- Pumps gas downward at 21,000 rpm and up to 120 °C, cooled mainly by radiation. It turns anticlockwise seen from above.
- Datum z = 0: top of the steel shaft's 49.7 mm head, with an 18 H5 socket 9 mm deep and six M8 threads on 34 mm.
- Below it stands a fixed column of 110 mm up to z = −15. Its cap screws reach −7.5 within 101 mm. Its foot, 156 mm wide, and the screws on it stay below −150.
- Fixed blade rows, as z span / bore: 24.5 to 36.5 / 108; −2.5 to 7.5 / 140; −24.5 to −16.5 / 152; −42.5 to −36.5 / 168; −58.5 to −53.5 / 188; −73.5 to −68.5 / 208; −86.5 to −82.5 / 228.
- Surrounding bore 324 mm. Grooved drag sleeve, bore 253 mm, from −158 to −97. Inlet net at 77.
- Must be balanced, and removable for service. 300 a year.

Speed governs everything here. The skirt, 250 mm outside with a 10 mm wall, bears 2,760 × 264² = 192 MPa of hoop stress. Aluminium 2618 carries that and keeps its strength when hot. A forged billet is turned, then milled on five axes, so no blade is joined on.

Eight blade rows fit between the fixed ones with 1.5 mm of axial gap and 2 mm at the tips. The top row has 16 blades, thinning from 4 to 1 mm. The hollow bell clears the column.

An 18.03 mm spigot enters the shaft and tightens as the aluminium warms. Six 9 mm holes take the screws through a 22 mm web. A central M8 thread lets a screw push the rotor off. Twelve M4 holes on 56 mm take balance screws. Black nickel helps it radiate.

The model, in CadQuery:

```python
"""Rotor."""

from math import dist, radians, sin, tan
import cadquery as cq


class Metric:
    def __init__(self, pitch, core, clear, head, key):
        self.pitch, self.core, self.clear, self.head, self.key = pitch, core, clear, head, key


class Screws:
    def __init__(self, m, circle, count, start, depth):
        self.m, self.circle, self.count, self.start, self.depth = m, circle, count, start, depth


class Row:
    def __init__(self, height, angle, blades, thick, root, tip_angle=None):  # angle and thickness at the root
        self.height, self.angle, self.blades = height, angle, blades
        self.thick, self.root, self.tip_angle = thick, root, tip_angle


METRIC = {3: Metric(0.5, 2.5, 3.4, 5.5, 2.5), 4: Metric(0.7, 3.3, 4.5, 7, 3), 5: Metric(0.8, 4.2, 5.5, 8.5, 4),
          6: Metric(1, 5, 6.6, 10, 5), 8: Metric(1.25, 6.8, 9, 13, 6), 10: Metric(1.5, 8.5, 11, 16, 8),
          12: Metric(1.75, 10.2, 13, 18, 10)}
ROTOR_SCREWS = Screws(8, 34, 6, 0, 15)
BALANCE_SCREWS = Screws(4, 56, 12, 15, 8)  # the upper plane in which the whole rotor is trimmed
EDGE = 0.5
ROTOR_Z = 338
ROTOR_D, ROTOR_TOP, ROW_GAP, BLADE_LAND, TIP_T = 320, 64, 1.5, 0.4, 1
ROTOR_ROWS = [Row(26, 57, 16, 4, 52, 34), Row(14, 49, 26, 2.8, 68, 30), Row(11, 43, 28, 2.5, 74, 24),
              Row(9, 36, 34, 2.2, 82, 21), Row(8, 33, 38, 1.8, 92, 20), Row(7, 25, 42, 1.7, 102, 16),
              Row(6, 21, 42, 1.5, 112, 14), Row(6, 18, 40, 1.4, 125, 14)]
STATOR_ROWS = [Row(12, 34, 34, 1.5, 74), Row(10, 29, 40, 1.5, 76), Row(8, 25, 40, 1.3, 82), Row(6, 20, 54, 1.2, 90),
               Row(5, 18, 58, 1, 100), Row(5, 16, 52, 1, 110), Row(4, 15, 64, 1, 120)]
ROW_Z = [ROTOR_Z + ROTOR_TOP - sum(r.height for r in ROTOR_ROWS[:k + 1] + STATOR_ROWS[:k]) - 2 * k * ROW_GAP
         for k in range(len(ROTOR_ROWS))]  # undersides
RECESS_D, WEB_T, SKIRT_BORE, SKIRT_END = 72, 22, 230, -158
SPIGOT_D, SPIGOT_H, SPIGOT_GRIP = 18, 8, 0.03  # the rotor's spigot sits inside the steel shaft, so heat and speed tighten it
JACK_M = 8  # a screw in this thread pushes the rotor off the shaft; left open, it vents the seat
BELL = [(SKIRT_BORE / 2, -106), (58, -38), (58, -12), (48, 0)]  # the hollow over the column


def outline(*corners):
    """Half a turned section, from corners (r, z) or (r, z, chamfer)."""
    points = []
    for before, (r, z, *size), after in zip(corners[-1:] + corners, corners, corners[1:] + corners):
        shares = [(to, size[0] / dist(to[:2], (r, z))) for to in (before, after) if size]
        points += [(r + (to[0] - r) * s, z + (to[1] - z) * s) for to, s in shares] or [(r, z)]
    return points


def turned(points):
    return cq.Workplane("XZ").polyline(points).close().revolve(360, (0, 0, 0), (0, 1, 0))


def tapped(m, depth):
    """What a 118 degree drill and a tap take away."""
    thread = METRIC[m]
    drilled = depth + 3 * thread.pitch
    return turned([(0, 0), (0, -drilled - 0.3 * thread.core), (thread.core / 2, -drilled),
                   (thread.core / 2, -depth), (m / 2, -depth), (m / 2, 0)])


def blade_section(height, angle, thick):
    """Across a blade that stands on z = 0; its upper edge leads, and both edges have a land."""
    run, wide = height / tan(radians(angle)) / 2, thick / sin(radians(angle)) / 2
    edge = run + wide - BLADE_LAND / tan(radians(angle))
    return [(-edge, BLADE_LAND), (-edge, 0), (wide - run, 0), (edge, height - BLADE_LAND), (edge, height), (run - wide, height)]


def blade(row):
    """A rotor blade along x. It thins and flattens toward the tip, so that its own pull hardly twists it."""
    # The root fillet that the ball mill leaves is not drawn
    start, end = row.root - 2, ROTOR_D / 2 + 1
    envelope = cq.Workplane("XY").cylinder(3 * row.height, ROTOR_D / 2).rotate((0, 0, 0), (0, 0, 1), 180)
    return (
        cq.Workplane("YZ")
        .workplane(offset=start)
        .polyline(blade_section(row.height, row.angle, row.thick)).close()
        .workplane(offset=end - start)
        .polyline(blade_section(row.height, row.tip_angle, TIP_T)).close()
        .loft(ruled=True)
        .intersect(envelope)
    )


SPIGOT_R = (SPIGOT_D + SPIGOT_GRIP) / 2
HUB_STEPS = [(r.root, z + below.height - ROTOR_Z) for above, below, z in zip(ROTOR_ROWS, ROTOR_ROWS[1:], ROW_Z[1:])
             for r in (above, below)]
HUB = outline((0, -SPIGOT_H), (SPIGOT_R, -SPIGOT_H), (SPIGOT_R, 0), *BELL[::-1], (SKIRT_BORE / 2, SKIRT_END, EDGE),
              (ROTOR_ROWS[-1].root, SKIRT_END, EDGE), *HUB_STEPS[::-1], (ROTOR_ROWS[0].root, ROTOR_TOP),
              (RECESS_D / 2, ROTOR_TOP, 1), (RECESS_D / 2, WEB_T, 4), (0, WEB_T))

balance_hole = tapped(BALANCE_SCREWS.m, BALANCE_SCREWS.depth).val()
rotor = (
    turned(HUB)
    .copyWorkplane(cq.Workplane("XY", origin=(0, 0, WEB_T)))
    .polarArray(ROTOR_SCREWS.circle / 2, ROTOR_SCREWS.start, 360, ROTOR_SCREWS.count)
    .hole(METRIC[ROTOR_SCREWS.m].clear)
    .pushPoints([(0, 0)])
    .hole(JACK_M)
    .polarArray(BALANCE_SCREWS.circle / 2, BALANCE_SCREWS.start, 360, BALANCE_SCREWS.count)
    .cutEach(lambda loc: balance_hole.moved(loc), True)
)
for row, z in zip(ROTOR_ROWS, ROW_Z):
    one = blade(row).val()
    blades = (
        cq.Workplane("XY", origin=(0, 0, z - ROTOR_Z))
        .polarArray(0, 0, 360, row.blades)
        .eachpoint(lambda loc: one.moved(loc), True)
    )
    rotor = rotor.union(blades)

result = rotor
```
